A servo's upper case section closes its gear train and carries it in the car, on a 48 x 10 mm pattern of 4.4 mm bushes with the mounting face at z = 17; 5,000 a year. With x, y from the body's centre and z from its base, it sits at z = 13.9 on a 41 x 20 mm body with a 39 x 18 mm spigot up to 15, a 0.5 mm seal, and an 18.3 mm motor boss at x = -10.2, cut to 17.4 mm across y, up to 21. It steadies 1.5 mm pins at (-13.23, 3.58), (-7.23, -1.86) and (0.5, 0), ending at 25.05, 25.05 and 24.4, with gears 6.2, 13.6 and 13.3 mm across that reach up to 24.2, 24.2 and 22.7. At (10.7, 0) are a 17.3 mm gear, a 10 mm bearing at 22.9 to 25.4 loaded with 179 N, a 0.8 mm O-ring on a 6 mm shaft, and a horn from 26.6. M2 screws on 36.2 x 15.2 mm reach up to 17.4.

The cover is a bearing housing as well as a lid, so it is milled from 6061-T6, with pin and bearing seats bored from the same side.

- Inside, a round-ended room follows the gears and leaves 0.95 mm side walls. It is stepped: up to z = 22.8 over the lower gears, and to 25 over the two upper ones.
- Two pads come down to z = 24.3 and keep the upper gears on their pins with 0.1 mm to spare.
- The pin seats are 1.54 mm and the bearing seat 10.01 mm, all with lead-ins, so the cover slides over everything at once. The bearing seat is 0.1 mm deeper than needed, so the screws never load the balls.
- The O-ring's room is 7.4 mm across and squeezes it by 12 %.
- The ears are 2.5 mm thick and span 54 mm. Their holes open outward through 2.6 mm gaps.
- Below z = 21 the outline keeps the body's four corners, which hold the M2 threads.

The part in CadQuery (millimetres):

```python
"""Top cover."""

import cadquery as cq
from math import acos, atan2, cos, degrees, dist, radians, sin

CASE_L, CASE_W, CASE_H, CORNER_R = 41, 20, 26.3, 2
SHOULDER_Z = 13.9
DECK_Z = 15
BOSS_Z = 21
EDGE = 0.15
LEAD_IN = 0.3  # of seats and pockets
SPIGOT_L, SPIGOT_W, SPIGOT_R = 39, 18, 1.4  # the deck on top of the body
SPIGOT_PLAY = 0.05  # a side
REBATE_W = 0.6
REBATE_H = 0.4
SCREW_X = 18.1
SCREW_Y = 7.6
CORNERS = [(sx * SCREW_X, sy * SCREW_Y) for sx, sy in ((1, 1), (-1, 1), (-1, -1), (1, -1))]
POCKET_R = 1.6  # upright corners of milled pockets
BOSS_X = -10.2
BOSS_D = 18.3


class Teeth:
    def __init__(self, module, count, shift, topping=0):
        self.module = module
        self.count = count
        self.shift = shift
        self.topping = topping  # the tips are turned back so far, which leaves them a land

    @property
    def tip_d(self):
        return self.module * (self.count + 2 + 2 * self.shift) - 2 * self.topping


PINION_TOPPING = 0.03
MOTOR_PINION = Teeth(0.3, 9, 0.4, PINION_TOPPING)
WHEEL_1 = Teeth(0.3, 19, -0.15)
SMALL_PINION = Teeth(0.3, 10, 0.4, PINION_TOPPING)  # in gears 1 and 2
WHEEL_2 = Teeth(0.3, 44, -0.4)
WHEEL_3 = Teeth(0.3, 43, -0.4)
LONG_PINION = Teeth(0.4, 9, 0.35, PINION_TOPPING)
OUTPUT_WHEEL = Teeth(0.4, 42, -0.35)


def centres(pinion, wheel):
    return pinion.module * ((pinion.count + wheel.count) / 2 + pinion.shift + wheel.shift)


def polar(origin, length, angle):
    return (origin[0] + length * cos(radians(angle)), origin[1] + length * sin(radians(angle)))


def heading(a, b):
    return degrees(atan2(b[1] - a[1], b[0] - a[0]))


def apex(a, to_a, b, to_b):
    """The point at these distances from a and b, on the right of the line from a to b."""
    base = dist(a, b)
    return polar(a, to_a, heading(a, b) - degrees(acos((base**2 + to_a**2 - to_b**2) / (2 * base * to_a))))


OUTPUT_AT, MOTOR_AT, PIN_2_ANGLE = (10.7, 0), (-10.9, 0), 193.5
PIN_3_AT = polar(OUTPUT_AT, centres(LONG_PINION, OUTPUT_WHEEL), 180)
PIN_2_AT = polar(PIN_3_AT, centres(SMALL_PINION, WHEEL_3), PIN_2_ANGLE)
PIN_1_AT = apex(PIN_2_AT, centres(SMALL_PINION, WHEEL_2), MOTOR_AT, centres(MOTOR_PINION, WHEEL_1))
PIN_RUN_D = 1.54
END_PLAY = 0.05  # under each pinion
BORE_EDGE = 0.1  # lead-in of small bores
SMALL_PINION_L = 3.15
LONG_PINION_L = 7.65
SMALL_PINION_Z, LONG_PINION_Z = BOSS_Z + END_PLAY, DECK_Z + END_PLAY
BEARING_W = 2.5
UPPER_SEAT_D = 10.01
UPPER_BEARING_Z = 22.9
EAR_SPAN, EAR_W, EAR_Z, EAR_T, EAR_CORNER = 54, 18, 17, 2.5, 1.5
MOUNT_X, MOUNT_Y, MOUNT_HOLE, MOUNT_GAP = 48, 10, 4.4, 2.6  # the standard servo pattern, 48 x 10, for rubber bushes
HOOD_Z, HOOD_EDGE, COLLAR_D, COLLAR_H = 21, 1, 12, 0.2
BOSS_PLAY = 0.2  # all round the motor boss
CEILING_Z, CEILING_END_X, PAD_D, PAD_PLAY, PIN_SEAT_Z = 25, -3, 2.8, 0.1, 25.3
GEAR_ROOM_Z = LONG_PINION_Z + LONG_PINION_L + PAD_PLAY  # keeps gear 3 down
PAD_Z = SMALL_PINION_Z + SMALL_PINION_L + PAD_PLAY  # keeps gears 1 and 2 down
UPPER_SEAT_Z = UPPER_BEARING_Z + BEARING_W + PAD_PLAY  # the case screws put no load on the bearings
SHAFT_RING_BORE, SHAFT_RING_ROOM, SHAFT_HOLE = 7.4, 0.85, 6.2  # the ring is squeezed by 12 %
SHAFT_RING_Z = UPPER_BEARING_Z + BEARING_W + SHAFT_RING_ROOM
CASE_THREAD = 2
CASE_THREAD_L = 3.1


def level(z):
    return cq.Workplane("XY", origin=(0, 0, z))


def rounds_at(part, z, d):
    return part.edges("%CIRCLE").filter(
        lambda e: abs(e.Center().z - z) < 0.001 and abs(2 * e.radius() - d) < 0.001
    )


def cylinders(points, d, bottom, top):
    return level(bottom).pushPoints(points).circle(d / 2).extrude(top - bottom)


def rounded_block(length, width, r, top):
    return level(SHOULDER_Z).rect(length, width).extrude(top - SHOULDER_Z).edges("|Z").fillet(r)


def spigot_room(grow, top):
    return rounded_block(SPIGOT_L + 2 * grow, SPIGOT_W + 2 * grow, SPIGOT_R + grow, top)


def ears():
    holes = level(EAR_Z).rarray(MOUNT_X, MOUNT_Y, 2, 2).circle(MOUNT_HOLE / 2).extrude(EAR_T)
    gaps = level(EAR_Z).rarray(EAR_SPAN, MOUNT_Y, 2, 2).rect(EAR_SPAN - MOUNT_X, MOUNT_GAP).extrude(EAR_T)
    return (
        level(EAR_Z)
        .rect(EAR_SPAN, EAR_W)
        .extrude(EAR_T)
        .edges("|Z")
        .chamfer(EAR_CORNER)
        .cut(holes)
        .cut(gaps)
    )


def gear_room(top):
    return (
        level(SHOULDER_Z)
        .slot2D(SPIGOT_L + 2 * SPIGOT_PLAY, SPIGOT_W + 2 * SPIGOT_PLAY)
        .extrude(top - SHOULDER_Z)
    )


def boss_room(top):
    """The top cover's relief round the motor boss."""
    sides = level(SHOULDER_Z).rect(CASE_L, SPIGOT_W + 2 * SPIGOT_PLAY).extrude(top - SHOULDER_Z)
    return cylinders([(BOSS_X, 0)], BOSS_D + 2 * BOSS_PLAY, SHOULDER_Z, top).intersect(sides)


def ceiling_room(top):
    """The top cover's upper pocket over gears 1 and 2, which stops short of the long pin's seat."""
    beyond = (
        level(SHOULDER_Z)
        .center(CEILING_END_X + CASE_L / 2, 0)
        .rect(CASE_L, CASE_W)
        .extrude(top - SHOULDER_Z)
    )
    return (
        gear_room(top)
        .cut(beyond)
        .edges("|Z and >X")
        .fillet(POCKET_R)
        .union(cylinders([PIN_2_AT], WHEEL_2.tip_d + 2 * PAD_PLAY, SHOULDER_Z, top))
    )


cover = (
    level(SHOULDER_Z)
    .slot2D(CASE_L, CASE_W)
    .extrude(CASE_H - SHOULDER_Z)
    .faces(">Z")
    .edges()
    .chamfer(HOOD_EDGE)
    .union(rounded_block(CASE_L, CASE_W, CORNER_R, HOOD_Z))
    .union(ears())
    .union(cylinders([OUTPUT_AT], COLLAR_D, CASE_H, CASE_H + COLLAR_H))
)

# from below: seal rebate, recess for the deck, and the rooms of boss and gears
cover = (
    cover.cut(spigot_room(REBATE_W, SHOULDER_Z + REBATE_H))
    .cut(spigot_room(SPIGOT_PLAY, DECK_Z))
    .cut(gear_room(GEAR_ROOM_Z))
    .cut(boss_room(BOSS_Z + BOSS_PLAY))
    .cut(ceiling_room(CEILING_Z))
)

# thrust pads over gears 1 and 2, and the pins' seats
cover = cover.union(cylinders([PIN_1_AT, PIN_2_AT], PAD_D, PAD_Z, CEILING_Z)).cut(
    cylinders([PIN_1_AT, PIN_2_AT, PIN_3_AT], PIN_RUN_D, GEAR_ROOM_Z, PIN_SEAT_Z)
)
cover = rounds_at(cover, PAD_Z, PIN_RUN_D).chamfer(BORE_EDGE)
cover = rounds_at(cover, GEAR_ROOM_Z, PIN_RUN_D).chamfer(BORE_EDGE)

# seats of the upper bearing and the shaft ring
cover = (
    cover.cut(cylinders([OUTPUT_AT], UPPER_SEAT_D, GEAR_ROOM_Z, UPPER_SEAT_Z))
    .cut(cylinders([OUTPUT_AT], SHAFT_RING_BORE, GEAR_ROOM_Z, SHAFT_RING_Z))
    .cut(cylinders([OUTPUT_AT], SHAFT_HOLE, GEAR_ROOM_Z, CASE_H + 2 * COLLAR_H))
)
cover = rounds_at(cover, GEAR_ROOM_Z, UPPER_SEAT_D).chamfer(LEAD_IN)
cover = rounds_at(cover, UPPER_SEAT_Z, SHAFT_RING_BORE).chamfer(EDGE)

cover = cover.cut(cylinders(CORNERS, CASE_THREAD, DECK_Z, DECK_Z + CASE_THREAD_L))

result = cover
```
